This housing is the gripper's air cylinder, jaw guide and mount. Datum: middle of the mounting face; y lengthwise, z up, mm. Two 14 mm pistons, 24.4 long, run at z 8.9 between y ±14 (closed) and ±20.7. Each has two lip seals, heels 8.3 from its middle and lips toward its ends. A 2.5 pin joins each to its jaw above and stops opening. The jaws' T feet, 12.44 × 3.44, slide with soles at z 21.03 under 5.69 ribs; 2 mm pins hang 1.5 below at x ±3.2. Beneath, a disc 11.8 across, 8.8 over flats, 2.2 thick turns on a central 3 × 20 pin. End plates: M2.5 at x ±7.1, z 2.5 and 19, over 0.8 gaskets with notches that join the closing air's drillings to the bore. Pressed 2.5 balls plug the opening air's two drillings. Mounting: 4-40 at (±7.55, ±9.55), 3/32 inch dowels at (±7.55, 0). Side +x: two 10-32 ports, 6 mm switches, M3 at y ±23, z 3.6. Air at 7 bar between the pistons opens, behind them closes; 109 N lifts each jaw's inner end. 1,000 yearly.

Aluminium 6061-T6 keeps the housing light, and hard anodising gives bore and guide a wearing surface. At 1,000 a year I mill it from bar.

The pistons' travel sets the length at 66.4 mm. One through bore can be reamed in line. The guide is 12.5 by 3.5 mm, 0.03 mm a side over the feet before coating, with a 9 mm mouth. Its lips are 3.5 mm thick: 109 N at the edge of 5 mm of lip bends it to about 19 MPa.

The disc passes the mouth by its flats and turns in a 12.2 mm recess under the lips. Floor grooves, 2.2 mm wide, let the hanging pins slide in from the ends.

Roof slots, 2.8 mm wide, pass the drive pins, and their outer ends are the opening stops. Closing air must reach both ends, so one drilling runs the full length on the side away from the ports. Beside the ports about 0.55 mm of wall remains.

The model, in FreeCAD:

```python
"""Body. Origin in the middle of the mounting face; the bore runs along y, and the ports look toward +x."""

import math
import FreeCAD as App
import Part
from FreeCAD import Vector

M2_5 = (2.5, 0.45, 2.05)
M3 = (3, 0.5, 2.5)
UNC_4_40 = (2.845, 0.635, 2.25)
UNF_10_32 = (4.826, 0.794, 4.05)
DRILL_POINT = 140
TAP_ROOM = 1.5  # pitches of drilled hole under a tap
REAM_ROOM = 0.6  # drilled hole under a reamer
REAM_STOCK = 0.2  # on the diameter
EDGE = 0.2  # broken edges and the mouths of small holes
LEAD_IN = 0.3  # where a part is put into a hole
LENGTH, WIDTH, HEIGHT = 66.4, 19, 28
BORE, BORE_Z = 14, 8.9  # one through bore for both pistons
LEAD_ANGLE = 30  # of the ramps that the seals' lips pass
FLOOR_Z = 21  # floor of the jaw guide
GUIDE_W, GUIDE_H, MOUTH_W = 12.5, 3.5, 9
SWITCH_GROOVE_W, SWITCH_GROOVE_DEPTH = 6.35, 0.55  # seat of the 6 mm square Hall switches
SWITCH_HOLE_Y, SWITCH_HOLE_Z, SWITCH_THREAD = 23, 3.6, 2.3  # two M3 for the switch brackets, as deep as the bore allows
MOUNT_X, MOUNT_Y, MOUNT_THREAD = 15.1, 19.1, 3.8  # four 4-40 UNC in the mounting face
MOUNT_DOWEL, MOUNT_DOWEL_DEPTH = 2.41, 4  # slip fit for two 3/32 inch dowels
FIXTURE_D, FIXTURE_X, FIXTURE_Y, FIXTURE_DEPTH = 2.4, -7.1, 15, 3
PORT_Z, OPEN_PORT_Y, CLOSE_PORT_Y = 17.1, -11, 16  # two 10-32 UNF ports
PORT_THREAD, PORT_DEPTH = 4.5, 4.7  # for a fitting's 4 mm stud with its 0.5 sealing washer
PORT_THROAT = 3.3  # chip room under the tap, narrower so that it clears the bore and the floor groove
PASSAGE, PASSAGE_X, PASSAGE_Z = 2.4, 4.1, 16.9
OPEN_PASSAGE, OPEN_PASSAGE_DEPTH = 2.35, 32.85  # leaves stock to ream its ball's seat afterwards; its point ends at the middle
CROSS_PASSAGE_Z, CROSS_PASSAGE_DEPTH = 15.9, 7.2
BALL_SEAT = 2.45
BALL_SEAT_DEPTH = 2
STROKE = 6.7
DRIVE_Y = 14
DRIVE_PIN = 2.5
ROOF_SLOT_W, ROOF_SLOT_SPARE = 2.8, 0.2  # its outer end is the opening stop
ROOF_SLOT_Y = (DRIVE_Y - DRIVE_PIN / 2 - ROOF_SLOT_SPARE, DRIVE_Y + STROKE + DRIVE_PIN / 2)
ROOF_RELIEF, ROOF_RELIEF_DEPTH = 10, 0.35  # lifts the slot's edges clear of the inner seal's free lip as it is pushed past
ROOF_RELIEF_Y = (ROOF_SLOT_Y[0], ROOF_SLOT_Y[1] - 0.4)  # at full depth, with a ramp beyond each end
ROOF_RELIEF_RISE = (BORE - ROOF_RELIEF) / 2 + ROOF_RELIEF_DEPTH  # of its axis above the bore's
SCALLOP = 9.6  # in the lips, where the recess's cutter goes down
RECESS, RECESS_Z = 12.2, 18.75  # reaches in under the lips
PIVOT = 3
PIVOT_HOLE = PIVOT - 0.015  # reamed in line; the pin is pressed into the bore's floor and roof, and shuts off the air in both
COUPLING_X = 3.2
FLOOR_GROOVE_W = 2.2  # way of the coupling pin as its jaw slides in
FLOOR_GROOVE_Z = 19.35
SCREW_X, SCREW_Z = 7.1, (2.5, 19)
SCREW_THREAD = 6.5
SCREW_PLACES = [(side * SCREW_X, z) for z in SCREW_Z for side in (-1, 1)]
MOUNT_PLACES = [(a * MOUNT_X / 2, b * MOUNT_Y / 2) for a in (-1, 1) for b in (-1, 1)]


def point_length(d):
    return d / 2 / math.tan(math.radians(DRILL_POINT / 2))


def pilot(d):
    """The stock drill that goes before a reamer."""
    return round((d - REAM_STOCK) * 20) / 20


def tap_drill_depth(thread, depth):
    return math.ceil((depth + TAP_ROOM * thread[1]) * 10) / 10


def hole(d, depth):
    """A flat-ended cutter from the origin down along -z."""
    return Part.makeCylinder(d / 2, depth, Vector(0, 0, -depth))


def countersink(d, mouth, half_angle=45):
    height = mouth / math.tan(math.radians(half_angle))
    return Part.makeCone(d / 2, d / 2 + mouth, height, Vector(0, 0, -height))


def drilled(d, depth):
    """A blind hole that ends in the drill's point."""
    point = Part.makeCone(d / 2, 0, point_length(d), Vector(0, 0, -depth), Vector(0, 0, -1))
    return hole(d, depth).fuse(point)


def tapped(thread, depth):
    return hole(thread[0], depth).fuse(drilled(thread[2], tap_drill_depth(thread, depth)))


def chamfered(d, depth, mouth=EDGE):
    return hole(d, depth).fuse(countersink(d, mouth))


def reamed(d, depth, mouth=EDGE):
    return chamfered(d, depth, mouth).fuse(drilled(pilot(d), depth + REAM_ROOM))


def placed(tool, plane, places):
    """Copies of a cutter at places on a plane whose z points out of the body."""
    return [tool.translated(Vector(x, y, 0)).transformed(plane.toMatrix()) for x, y in places]


def rectangle(w, h, z):
    corners = [(-w / 2, -h / 2), (w / 2, -h / 2), (w / 2, h / 2), (-w / 2, h / 2), (-w / 2, -h / 2)]
    return Part.makePolygon([Vector(x, y, z) for x, y in corners])


upright = App.Rotation(Vector(1, 0, 0), 90)
near_end = App.Placement(Vector(0, -LENGTH / 2, 0), upright)
far_end = App.Placement(Vector(0, LENGTH / 2, 0), App.Rotation(Vector(0, 0, 1), 180) * upright)
port_side = App.Placement(Vector(WIDTH / 2, 0, 0), App.Rotation(Vector(1, 1, 1), 120))
mounting_face = App.Placement(Vector(0, 0, 0), App.Rotation(Vector(1, 0, 0), 180))
ends = (near_end, far_end)

body = Part.makeBox(WIDTH, LENGTH, HEIGHT, Vector(-WIDTH / 2, -LENGTH / 2, 0))

# Jaw guide with its mouths broken, and the synchroniser's recess under its scalloped lips
body = body.cut(Part.makeBox(GUIDE_W, LENGTH, GUIDE_H, Vector(-GUIDE_W / 2, -LENGTH / 2, FLOOR_Z)))
body = body.cut(Part.makeBox(MOUTH_W, LENGTH, HEIGHT, Vector(-MOUTH_W / 2, -LENGTH / 2, FLOOR_Z + GUIDE_H)))
body = body.cut(Part.makeCylinder(RECESS / 2, FLOOR_Z - RECESS_Z, Vector(0, 0, RECESS_Z)))
scallop = Part.makeCylinder(SCALLOP / 2, HEIGHT - FLOOR_Z, Vector(0, 0, FLOOR_Z))
body = body.cut(scallop.rotated(Vector(0, 0, 0), Vector(0, 0, 1), 90))  # seam in the open mouth
rims = [e for e in body.Edges if min(abs(e.CenterOfMass.z), abs(e.CenterOfMass.z - HEIGHT)) < 1e-6]
body = body.makeChamfer(EDGE, rims)
guide_mouth = Part.makeLoft(
    [rectangle(GUIDE_W + 2 * EDGE, GUIDE_H + 2 * EDGE, 0), rectangle(GUIDE_W, GUIDE_H, -EDGE)], True, True
)
for end in ends:
    body = body.cut(placed(guide_mouth, end, [(0, FLOOR_Z + GUIDE_H / 2)]))

# Grooves for the coupling pins, each from its own end of the guide
for side in (-1, 1):
    corner = Vector(side * COUPLING_X - FLOOR_GROOVE_W / 2, side * LENGTH / 4 - LENGTH / 4, FLOOR_GROOVE_Z)
    body = body.cut(Part.makeBox(FLOOR_GROOVE_W, LENGTH / 2, FLOOR_Z - FLOOR_GROOVE_Z, corner))

# Bore, and the slots in its roof with their reliefs
body = body.cut(placed(hole(BORE, LENGTH), near_end, [(0, BORE_Z)]))
for end in ends:
    body = body.cut(placed(countersink(BORE, LEAD_IN, LEAD_ANGLE), end, [(0, BORE_Z)]))
r = ROOF_SLOT_W / 2
low, high = ROOF_SLOT_Y[0] + r, ROOF_SLOT_Y[1] - r
a, b = Vector(r, low, BORE_Z), Vector(r, high, BORE_Z)
c, d = Vector(-r, high, BORE_Z), Vector(-r, low, BORE_Z)
outline = Part.Wire([
    Part.LineSegment(a, b).toShape(),
    Part.Arc(b, Vector(0, ROOF_SLOT_Y[1], BORE_Z), c).toShape(),
    Part.LineSegment(c, d).toShape(),
    Part.Arc(d, Vector(0, ROOF_SLOT_Y[0], BORE_Z), a).toShape(),
])
slot = Part.Face(outline).extrude(Vector(0, 0, FLOOR_Z - BORE_Z))
body = body.cut([slot, slot.translated(Vector(0, -sum(ROOF_SLOT_Y), 0))])
ramp = ROOF_RELIEF / 2 / math.tan(math.radians(LEAD_ANGLE))
inner, outer = [y - LENGTH / 2 for y in ROOF_RELIEF_Y]  # from the end face
relief = Part.makeCylinder(ROOF_RELIEF / 2, outer - inner, Vector(0, 0, inner)).multiFuse([
    Part.makeCone(0, ROOF_RELIEF / 2, ramp, Vector(0, 0, inner - ramp)),
    Part.makeCone(ROOF_RELIEF / 2, 0, ramp, Vector(0, 0, outer)),
])
for end in ends:
    body = body.cut(placed(relief, end, [(0, BORE_Z + ROOF_RELIEF_RISE)]))

# Holes of the end faces, the mounting face and the port side
for end in ends:
    body = body.cut(placed(tapped(M2_5, SCREW_THREAD), end, SCREW_PLACES))
body = body.cut(
    placed(chamfered(PIVOT_HOLE, FLOOR_Z, LEAD_IN), mounting_face, [(0, 0)])
    + placed(tapped(UNC_4_40, MOUNT_THREAD), mounting_face, MOUNT_PLACES)
    + placed(reamed(MOUNT_DOWEL, MOUNT_DOWEL_DEPTH), mounting_face, [(-MOUNT_X / 2, 0), (MOUNT_X / 2, 0)])
    + placed(drilled(FIXTURE_D, FIXTURE_DEPTH), mounting_face, [(FIXTURE_X, -FIXTURE_Y), (FIXTURE_X, FIXTURE_Y)])
)
body = body.cut(Part.makeBox(
    SWITCH_GROOVE_DEPTH, LENGTH, SWITCH_GROOVE_W,
    Vector(WIDTH / 2 - SWITCH_GROOVE_DEPTH, -LENGTH / 2, BORE_Z - SWITCH_GROOVE_W / 2),
))
port = hole(UNF_10_32[0], PORT_THREAD).fuse(hole(UNF_10_32[2], PORT_DEPTH))
port = port.fuse(hole(PORT_THROAT, tap_drill_depth(UNF_10_32, PORT_THREAD)))
cross_passage = chamfered(BALL_SEAT, BALL_SEAT_DEPTH).fuse(drilled(pilot(BALL_SEAT), CROSS_PASSAGE_DEPTH))
body = body.cut(
    placed(tapped(M3, SWITCH_THREAD), port_side, [(-SWITCH_HOLE_Y, SWITCH_HOLE_Z), (SWITCH_HOLE_Y, SWITCH_HOLE_Z)])
    + placed(port, port_side, [(OPEN_PORT_Y, PORT_Z), (CLOSE_PORT_Y, PORT_Z)])
    + placed(cross_passage, port_side, [(0, CROSS_PASSAGE_Z)])
)

# Air passages along the bore
open_passage = chamfered(BALL_SEAT, BALL_SEAT_DEPTH).fuse(drilled(OPEN_PASSAGE, OPEN_PASSAGE_DEPTH))
body = body.cut(placed(open_passage, near_end, [(PASSAGE_X, PASSAGE_Z)]))
body = body.cut(placed(hole(PASSAGE, LENGTH), near_end, [(-PASSAGE_X, PASSAGE_Z)]))
body = body.cut(placed(drilled(PASSAGE, LENGTH / 2 - CLOSE_PORT_Y), far_end, [(-PASSAGE_X, PASSAGE_Z)]))

result = body
Part.show(result)
```
